This level floor carries about 1.2 kg of electronics and up to 3.5 kg of body shell inside a patrol robot. From its centre (x left, y rear), four 20 mm square posts pass at ±60, ±60; it rests on pins through them. Post brackets take M5 screws at ±87, ±60. Units take M4 screws at (±80, 85 and 143), (−90, −84 and −132), (90, −77 and −139), (±132, ±43), (±41, −140) and (±24, 64). A circuit board needs M3 standoffs at (±45, 89 and 143). Four shell tabs hang below on M4 screws at radius 166, on the diagonals. They slide 2 mm in or out, and their uprights stand at radius 179. Cables rise through the middle within radius 31. A key must reach screws below at (±26, 42). Ten are made a year.

A flat plate does all of this, so I laser cut 4.76 mm 6061-T6 and drill and tap it. That thickness holds nearly seven turns of M4 thread, so the sixteen unit screws need no nuts. The M5 bracket screws are larger than the plate is thick and get clinch nuts.

The disc has a radius of 176 mm. The tabs' uprights stand 3 mm outside it and can still slide in by 2 mm. Their screws run in radial slots, 5.5 mm wide with 4 mm between end centres.

The windows for the posts are 21 mm square, which leaves 0.5 mm a side; the pins set the height and the brackets fix the place. A 72 mm hole passes the cables with 5 mm to spare all round. Two 8 mm holes let a key down to the screws below. The plate weighs about 1.2 kg.

The part in build123d (millimetres):

```python
"""Lower deck."""

from build123d import *

THICK = 4.76
CLINCH = {3: 4.2, 4: 5.4, 5: 6.4}  # holes for clinch nuts, which go wherever sheet is thinner than its screw
STANDOFF_D = 4.2
DECK_R = 176
DECK_WAY_D = 72
TAB_R = 166
TAB_FLOAT = 2
TAB_SLOT_W = 5.5
POST = 20
POST_AT = 60
BRACKET_HOLE = 17
POWER_BOARD = (100, 64)
POWER_BOARD_Y = 116
BOARD_INSET = 5
UNITS = {  # length, width, height and places (x, y, turn) of the boxed units that stand on two ears
    "Wheel driver": ((72, 44, 20), [(26, 0, 90), (-26, 0, 90)]), "Contactor": ((46, 40, 50), [(-80, 114, 90), (80, 114, 90)]),
    "Inertial unit": ((36, 26, 12), [(-90, -108, 90)]), "Fuse block": ((50, 32, 26), [(90, -108, 90)]),
    "Converter": ((74, 56, 32), [(132, 0, 90)]), "Network switch": ((74, 56, 24), [(-132, 0, -90)]), "Radio": ((70, 36, 20), [(0, -140, 0)]),
    "Tilt switch": ((36, 26, 16), [(0, 64, 0)])}
DECK_UNITS = [name for name in UNITS if name != "Wheel driver"]
EAR = 6


def corners_of(x, y):
    return [(x, y), (-x, y), (-x, -y), (x, -y)]


DOWN = (Align.CENTER, Align.CENTER, Align.MAX)


def holes(spots, diameter, depth, on=Location()):
    """Holes that go in along -z of the plane on."""
    with Locations(*[on * (spot if isinstance(spot, Location) else Pos(*spot)) for spot in spots]):
        Cylinder(diameter / 2, depth, align=DOWN, mode=Mode.SUBTRACT)


def top(z):
    return Pos(0, 0, z)


def unit_frames(name, z):
    return [Pos(x, y, z) * Rot(0, 0, turn) for x, y, turn in UNITS[name][1]]


def unit_screws(name, z):
    return [unit * Pos(side * (UNITS[name][0][0] / 2 + EAR), 0) for unit in unit_frames(name, z) for side in (-1, 1)]


BRACKET_SPOTS = corners_of(POST_AT + POST / 2 + BRACKET_HOLE, POST_AT)
TABS = [Rot(0, 0, 45 + 90 * k) for k in range(4)]


def board_holes(size, y=0):
    return [(u, y + v) for u, v in corners_of(size[0] / 2 - BOARD_INSET, size[1] / 2 - BOARD_INSET)]


def deck_blank():
    with BuildSketch() as sketch:
        Circle(DECK_R)
        Circle(DECK_WAY_D / 2, mode=Mode.SUBTRACT)
        with Locations(*corners_of(POST_AT, POST_AT)):
            RectangleRounded(POST + 1, POST + 1, 1, mode=Mode.SUBTRACT)
    return sketch.sketch


blank = deck_blank()
with BuildPart() as deck:
    extrude(blank, THICK)
    holes(BRACKET_SPOTS, CLINCH[5], THICK, top(THICK))
    with BuildSketch():
        with Locations(*[tab * Pos(TAB_R, 0) for tab in TABS]):
            SlotCenterToCenter(2 * TAB_FLOAT, TAB_SLOT_W)
    extrude(amount=THICK, mode=Mode.SUBTRACT)
    holes(unit_screws("Wheel driver", THICK)[1::2], 8, THICK)  # for the key of the drivers' rear screws
    holes(board_holes(POWER_BOARD, POWER_BOARD_Y), STANDOFF_D, THICK, top(THICK))
    holes([spot for name in DECK_UNITS for spot in unit_screws(name, THICK)], 4, THICK)

result = deck.part
```
